Light must not get into an optics box, nor from one of its rooms to the next. Your part closes the gap of 1 mm between wall tops and the flat cover, to which it is stuck.

Plan in instrument coordinates, mm. Outer edge of the walls: (-119.5,53), (-73.5,53), (-73.5,104.5), (-22,104.5), (-22,244.1), (-54.6,251), (-89.4,251), (-119.5,244.6). Rooms: x -117 to -78.5, y 58 to 104; x -117 to -62.5, y 107 to 145.5; x -60 to -24.5, y 107 to 145.5; and x -117 to -24.5 from y 148 to the rear wall, 2.5 thick. Cover posts, 6 across, interrupt the walls at (-120.5,80), (-120.5,190), (-72,246.5), (-21,215), (-21,160), (-77,52). The cover comes off for service only. 3,000 a year.

Cast walls are never quite level, so the gap needs something soft. Black foam 1.5 mm thick is squeezed by a third in the 1 mm gap, which takes up small differences without bowing the cover.

It is one piece, cut on a steel-rule die: an outer band with cross bands over the inner walls. One piece is quicker to place than loose strips and has no joints for light to pass.

The rooms are cut out, as a full sheet would put foam over the optics for nothing. Each opening is 0.6 mm smaller all round than its room, so a seal laid slightly off still covers most of every wall top. At the posts the foam has round cut-outs of 6 mm, and the band goes round them on the room's side, 3 mm wide. Without that, a post at a 2.5 mm wall would leave only about 1 mm of foam beside it.

The model, in FreeCAD:

```python
"""Light seal."""

import FreeCAD as App
import Part
from FreeCAD import Vector
from math import cos, radians, sin, tan


def slope(angle):
    return tan(radians(angle))


def rect(x0, x1, y0, y1, r=0):
    return [(x0, y0, r), (x1, y0, r), (x1, y1, r), (x0, y1, r)]


BEAM_Z = 97
HALF_ANGLE = 24
EXIT_X = -100
ENTRY_X = -44
MIRROR_Y = 230.5
MIRROR_T = 4
PLATE_T = 6
PLATE_GAP = 5
CHASSIS_TOP = 113
BOX_WALL = 2.5
ROOM_LEAN = 1.25
RISE = CHASSIS_TOP - BEAM_Z
GABLE = MIRROR_T + PLATE_T + PLATE_GAP + RISE * slope(ROOM_LEAN)


def gable(depth, x0, x1, y, r):
    """Corners of the rear wall, which stands square to each mirror, at a depth behind its face."""
    behind, fall = MIRROR_Y + depth / cos(radians(HALF_ANGLE / 2)), slope(HALF_ANGLE / 2)
    knee = (y - behind) / fall
    return [(x1, behind - (x1 - ENTRY_X) * fall, r), (ENTRY_X - knee, y, 12), (EXIT_X + knee, y, 12), (x0, behind - (EXIT_X - x0) * fall, r)]


BOX = [(-119.5, 53, 4), (-73.5, 53, 4), (-73.5, 104.5, 3), (-22, 104.5, 4), *gable(GABLE + BOX_WALL, -119.5, -22, 251, 4)]
ROOMS = [rect(-117, -78.5, 58, 104, 3), rect(-117, -62.5, 107, 145.5, 3), rect(-60, -24.5, 107, 145.5, 3), [(-117, 148, 3), (-24.5, 148, 3), *gable(GABLE, -117, -24.5, 248.5, 3)]]
COVER_SCREWS = [(-120.5, 80), (-120.5, 190), (-72, 246.5), (-21, 215), (-21, 160), (-77, 52)]
GASKET_T = 1.5
COVER_BOSS = 6


def plan(corners):
    """The face inside an outline."""
    arcs = []
    for i, (x, y, radius) in enumerate(corners):
        corner = Vector(x, y, 0)
        back = (Vector(*corners[i - 1][:2], 0) - corner).normalize()
        ahead = (Vector(*corners[(i + 1) % len(corners)][:2], 0) - corner).normalize()
        half = back.getAngle(ahead) / 2
        reach = radius / tan(half)
        middle = (back + ahead).normalize() * (radius / sin(half) - radius)
        arcs.append((corner + back * reach, corner + middle, corner + ahead * reach))
    edges = []
    for arc, following in zip(arcs, arcs[1:] + arcs[:1]):
        edges.append(Part.Arc(*arc).toShape())
        edges.append(Part.LineSegment(arc[2], following[0]).toShape())
    return Part.Face(Part.Wire(edges))


def screw_cylinders(radius, seam):
    """A cylinder at each cover screw, its seam turned clear of the walls."""
    return [
        Part.makeCylinder(radius, GASKET_T, Vector(x, y, 0)).rotated(Vector(x, y, 0), Vector(0, 0, 1), seam)
        for x, y in COVER_SCREWS
    ]


up = Vector(0, 0, GASKET_T)
bosses = screw_cylinders(COVER_BOSS, 90)
holes = screw_cylinders(COVER_BOSS / 2, -90)

seal = plan(BOX).extrude(up)
for corners in ROOMS:
    room = plan(corners).makeOffset2D(-0.6).extrude(up)
    seal = seal.cut(room.cut(bosses))

result = seal.cut(holes)
Part.show(result)
```
